The rear of a robot joint's motor needs a cover that centres the shaft's rear bearing (35 × 47 × 7 mm, up to 420 N of thrust) and carries the brake and electronics. From the motor housing's end face, the housing has a Ø115.05 bore, a Ø133 outside and M4 threads on Ø124 at 75°, 165°, 255° and 345°, and the winding ends 2 mm inside. Behind the part come a Ø72 brake with a pilot of Ø47 × 1.5 mm that clamps the bearing over a shim of about 1.5 mm, its M4 screws on Ø63 and M3 board pillars on Ø91, both at 30°, 150° and 270°, a heat bridge that brings 11 W through two M4 feet, 39 mm out and 20 mm to each side of the 210° line, and the motor's nine power leads and two thermistor leads, which pass near 210° just outside the brake; 400 a year.

Bearing and housing must share one axis, so I turn spigot and bearing seat from one bar of 6061-T6. The aluminium also spreads the 11 W.

The spigot is Ø115.02, with 0.03 mm of play in the housing. It is 1.5 mm long, which leaves 0.5 mm to the winding. Its inner edge runs in to Ø43 and is the lip that the bearing's outer ring rests on.

The flange is 10 mm thick: 7 for the bearing, 1.5 for the shim and 1.5 for the brake's pilot. The bearing goes in from behind, and the brake's screws clamp it both ways.

A milled slot of 11 × 24 mm, 40 mm out at 210°, lets the leads through and stays clear of the heat bridge's threads. All threads for brake, pillars and bridge are blind, so no chips or screw ends get into the motor.

CAD program (CadQuery, mm):

```python
"""End shield 115. The motor housing's end face is at z = -56, and the brake lies toward -z; z = 0 is the seat of the gear's circular spline, inside the housing."""

import cadquery as cq

PITCH = {3: 0.5, 4: 0.7}
CLEARANCE = {4: 4.5}
LEAD_IN = 0.4
RACE_LIP, SHIELD_SPIGOT = 2, 1.5  # what bears on a ball bearing's outer ring; the end shield's spigot, which is that lip
MOTOR_ANGLE = 210
BRIDGE_FEET = [(39, 20), (39, -20)]

race = 47  # outside of the ball bearings
lip = race - 2 * RACE_LIP
shield_length = 10
screw = 4
brake = 72
brake_pcd = 63
brake_screw = 4
pillar_pcd = 91
lead_radius = brake / 2 + 2.5
end = -56
back = end - shield_length
top = end + SHIELD_SPIGOT

stator = 115
barrel = 133


def tapped(places, m, depth):
    """Blind holes going up from their places. Threads are plain, at the major diameter."""
    d = round(m - PITCH[m] + 0.01, 1)
    drilled = depth + 3 * PITCH[m]
    tool = (
        cq.Workplane("XZ")
        .polyline([(0, 0), (m / 2, 0), (m / 2, depth), (d / 2, depth), (d / 2, drilled), (0, drilled + 0.3 * d)])
        .close()
        .revolve(360, (0, 0, 0), (0, 1, 0))
        .val()
    )
    return places.eachpoint(lambda loc: tool.moved(loc), True)


# The rear bearing goes in from behind, and the brake's pilot clamps its outer ring against the lip.
profile = [
    (lip / 2, top),
    (stator / 2 + 0.01, top),
    (stator / 2 + 0.01, end),
    (barrel / 2, end),
    (barrel / 2, back),
    (race / 2, back),
    (race / 2, end),
    (lip / 2, end),
]
shield = cq.Workplane("XZ").polyline(profile).close().revolve(360, (0, 0, 0), (0, 1, 0))

# a chamfer on every outside corner, but not in the two inside corners at the end face
shield = (
    shield.edges("%CIRCLE")
    .filter(lambda e: abs(e.Center().z - end) > 0.1 or not lip / 2 + 1 < e.radius() < barrel / 2 - 1)
    .chamfer(LEAD_IN)
)

back_face = cq.Workplane("XY", origin=(0, 0, back))
bridge = back_face.transformed(rotate=(0, 0, MOTOR_ANGLE))

# The way out for the motor's leads.
notch = (
    bridge.center(lead_radius + 1.5, 0)
    .rect(11, round(brake / 3))
    .extrude(shield_length + SHIELD_SPIGOT + 1)
    .edges("|Z")
    .fillet(3.5)
)

shield_screws = (
    back_face.polarArray((stator + barrel) / 4, 75, 360, 4)
    .circle(CLEARANCE[screw] / 2)
    .extrude(shield_length)
)

result = (
    shield.cut(notch)
    .cut(shield_screws)
    .cut(tapped(back_face.polarArray(brake_pcd / 2, 30, 360, 3), brake_screw, 6.2))
    .cut(tapped(back_face.polarArray(pillar_pcd / 2, 30, 360, 3), 3, 6))
    .cut(tapped(bridge.pushPoints(BRIDGE_FEET), 4, 7))
)
```
